Behind the robot's forearm, one rotating piece has to link the roll reducer to the tubular neck and seal the gap to the fixed elbow. All distances run forward from the elbow's front face.

The reducer's fixed flange is 80 mm across and 7 mm thick; its screw heads, on a 74 mm circle, reach 10 mm. The fixed 64 mm body ends at 17. The output is 54 mm across, with its face at 20 and twelve M3 threads on 40 mm.

A shaft seal, 80 × 100 × 7, runs on the fixed flange. The neck seats at 46: spigot 87.9 mm, 3 mm long, eight M5 on a 103 mm circle, 15, 45, 75 and 105° to both sides of the top, and one 4 mm dowel at the bottom of that circle. Elbow and neck are both 114 mm across. For the joint's zero, the elbow's front rim has a half-round notch for a 3 mm pin, on the left seen from behind.

An 18 mm cable sleeve with three M3 on 26 mm passes through. Peaks are 157 N m bending and 43 N m twist. Make 300 a year.

The seal must run true to the reducer, and every interface is round. So I turn it from 6061-T6, with seal seat, reducer pilot and outside cut in one chucking.

It is a short barrel, 114 mm across and 45 mm long, with a web inside. It starts 1 mm in front of the elbow, enough to turn freely.

The rear pocket holds the seal in a 100 mm seat and narrows to 96 mm behind it, which gives the seal a stop and still clears the fixed screw heads. The web is centred by a 2 mm deep pilot on the 54 mm output and stays 1 mm off the fixed body.

Under the output screws the web is 6 mm thick. Bending pulls the worst M3 with 4 × 157 / (12 × 0.040) = 1.3 kN.

The front is bored to 88 mm for the neck's spigot. That leaves a 13 mm wall for the M5 threads and the dowel. A notch in the rear edge marks the joint's zero.

The part in build123d (millimetres):

```python
"""Drum. z runs forward along its axis, and x points up; the elbow's front face lies on z = 97."""

import math
from typing import NamedTuple
from build123d import *

LEAD = 0.5
PITCH = {3: 0.5, 4: 0.7, 5: 0.8, 6: 1}
COUNTERSUNK_HEAD = 11.2  # ISO 10642 M5
CLEAR = {3: 3.4, 4: 4.5, 5: 5.5, 6: 6.6}
ZERO_PIN = 3
ZERO_NOTCH = 6


class Reducer(NamedTuple):
    """Closed strain wave unit. The flange seats on z = 0; the output looks up, the hollow input shaft down."""
    name: str
    ratio: int
    flange: tuple  # diameter, thickness, bolt circle, screw
    body: tuple  # diameter, length below the seat
    output: tuple  # diameter, face above the seat, bolt circle, screw
    hub: tuple  # input end: diameter, length, bolt circle, screw
    shaft: tuple  # diameter, bore
    grams: tuple  # housing, output, input shaft


GEAR17 = Reducer("hollow-shaft size 17, ratio 80, 22 N m", 80, (80, 7, 74, 3), (64, 28.5), (54, 20, 40, 3), (32, 7, 25.5, 3), (24, 19), (650, 200, 120))
GEAR_SCREWS = 12
OUTPUT_PILOT = 2
BARREL_D = 114
ELBOW_FRONT = 97
J4_SLEEVE = (18, 15.5, 72, 33, 26)
DRUM_END = 143
NECK_CIRCLE = 103
NECK_PILOT = 88
DRUM_WALL = 6
DRUM_SEAL = (80, 100, 7)
NECK_REAR_ANGLES = [-105, -75, -45, -15, 15, 45, 75, 105]  # from the top
NECK_DOWEL, NECK_DOWEL_ANGLES = (4, 8), (180, 15)  # in the rear and the front flange


class Holes(NamedTuple):
    """A pattern of holes. The face's z points out of the metal; a counterbore stands on the face."""
    face: Plane
    at: list
    d: float
    depth: float
    kind: str = "through"  # or "tap" (blind), "tap through", "ream" (blind), "countersunk"
    sink: tuple = ()  # counterbore: diameter, height

    def drilled(self):
        """Diameter and depth of the drill."""
        if self.kind.startswith("tap"):
            return self.d - PITCH[self.d], self.depth + 2.5 * PITCH[self.d] * (self.kind == "tap")
        return (self.d - 0.2, self.depth + 1) if self.kind == "ream" else (self.d, self.depth)


class Mark(NamedTuple):
    """A half-round notch in the rim of a face. The axis is at zero when a pin lies in the notches of both its links."""
    face: Plane
    radius: float
    angle: float


def facing(way, at, x=0, y=0):
    """The plane at that coordinate whose z is the way named; x and y move its origin along the other two axes."""
    sign, axis = (1 if way[0] == "+" else -1), way[1]
    origin = {"X": (at, x, y), "Y": (x, at, y), "Z": (x, y, at)}[axis]
    return Plane(origin, x_dir=(0, 1, 0) if axis == "X" else (1, 0, 0), z_dir=[sign * (axis == a) for a in "XYZ"])


def polar(d, angles):
    return [(d / 2 * math.cos(math.radians(a)), d / 2 * math.sin(math.radians(a))) for a in angles]


def circle_of(d, count, start=0):
    return polar(d, [start + 360 * k / count for k in range(count)])


def chamfered(points):
    """A closed outline of (r, z); a third number breaks that corner."""
    out = []
    for before, p, after in zip(points[-1:] + points[:-1], points, points[1:] + points[:1]):
        ends = (before, after) if len(p) > 2 else ()
        out += [tuple(v + (w - v) * p[2] / math.dist(p[:2], q[:2]) for v, w in zip(p[:2], q)) for q in ends] or [p]
    return out


def turned(points):
    """The outline (r, z) revolved about z."""
    with BuildPart() as piece:
        with BuildSketch(Plane.XZ):
            with BuildLine():
                Polyline(*chamfered(points), close=True)
            make_face()
        revolve(axis=Axis.Z)
    return piece.part


def rail(x0, x1, y, width, low, high):
    """A bar along x with round ends."""
    with BuildPart() as bar:
        with BuildSketch(facing("+Z", low, (x0 + x1) / 2, y)):
            SlotCenterToCenter(x1 - x0, width)
        extrude(amount=high - low)
    return bar.part


def cut(*shapes):
    add(list(shapes), mode=Mode.SUBTRACT)


def drill(*patterns):
    """Takes the holes out of the piece that is being built."""
    tools = []
    for holes in patterns:
        r, (core, deep), top = holes.d / 2, holes.drilled(), holes.sink[1] if holes.sink else 0
        line = [(0, top), (holes.sink[0] / 2, top), (holes.sink[0] / 2, 0), (r, 0)] if holes.sink else [(0, 0), (r, 0)]
        if holes.kind == "countersunk":
            line = [(0, 0), (COUNTERSUNK_HEAD / 2, 0), (r, r - COUNTERSUNK_HEAD / 2)]
        line.append((r, -holes.depth))
        blind = holes.kind in ("tap", "ream")
        line += [(core / 2, -holes.depth), (core / 2, -deep), (0, -deep - 0.18 * core)] if blind else [(0, -holes.depth)]
        tool = turned(line)
        tools += [holes.face.location * Pos(*p) * tool for p in holes.at]
    cut(*tools)


def notch(*marks):
    """Takes the zero marks out of the piece that is being built."""
    cut(*[m.face.location * Rot(0, 0, m.angle) * rail(m.radius, m.radius + ZERO_PIN, 0, ZERO_PIN, -ZERO_NOTCH, 0) for m in marks])


def output_holes(gear, face, thick):
    return Holes(face, circle_of(gear.output[2], GEAR_SCREWS), CLEAR[gear.output[3]], thick)


def machined(outline, holes, *marks):
    """A turned piece with its holes."""
    with BuildPart() as piece:
        add(turned(outline))
        drill(*holes.values())
        if marks:
            notch(*marks)
    return piece.part


J4_OUTPUT = ELBOW_FRONT + GEAR17.output[1]
DRUM_FLOOR = J4_OUTPUT + DRUM_WALL
DRUM = [(J4_SLEEVE[0] / 2, J4_OUTPUT), (GEAR17.output[0] / 2, J4_OUTPUT), (GEAR17.output[0] / 2, J4_OUTPUT - OUTPUT_PILOT, LEAD), (DRUM_SEAL[1] / 2 - 2, J4_OUTPUT - OUTPUT_PILOT),
        (DRUM_SEAL[1] / 2 - 2, ELBOW_FRONT + 1 + DRUM_SEAL[2]), (DRUM_SEAL[1] / 2, ELBOW_FRONT + 1 + DRUM_SEAL[2]), (DRUM_SEAL[1] / 2, ELBOW_FRONT + 1, LEAD), (BARREL_D / 2, ELBOW_FRONT + 1, 0.3),
        (BARREL_D / 2, DRUM_END, 0.3), (NECK_PILOT / 2, DRUM_END, LEAD), (NECK_PILOT / 2, DRUM_FLOOR), (J4_SLEEVE[0] / 2, DRUM_FLOOR, LEAD)]
REAR_DOWEL, FRONT_DOWEL = (polar(NECK_CIRCLE, [angle]) for angle in NECK_DOWEL_ANGLES)


def dowel_hole(face, at, spare):
    """For a neck dowel: it bottoms in the neck, and has room to spare in the other piece."""
    return Holes(face, [(x, y * sum(face.z_dir)) for x, y in at], NECK_DOWEL[0], NECK_DOWEL[1] / 2 + spare, "ream")


DRUM_MARK = Mark(facing("-Z", ELBOW_FRONT + 1), BARREL_D / 2, 90)
DRUM_HOLES = {"reducer": output_holes(GEAR17, facing("+Z", DRUM_FLOOR), DRUM_WALL),
              "sleeve": Holes(facing("+Z", DRUM_FLOOR), circle_of(J4_SLEEVE[4], 3, 15), 3, DRUM_WALL, "tap through"),
              "neck": Holes(facing("+Z", DRUM_END), polar(NECK_CIRCLE, NECK_REAR_ANGLES), 5, 10, "tap"),
              "dowel": dowel_hole(facing("+Z", DRUM_END), REAR_DOWEL, 1)}

result = machined(DRUM, DRUM_HOLES, DRUM_MARK)
```
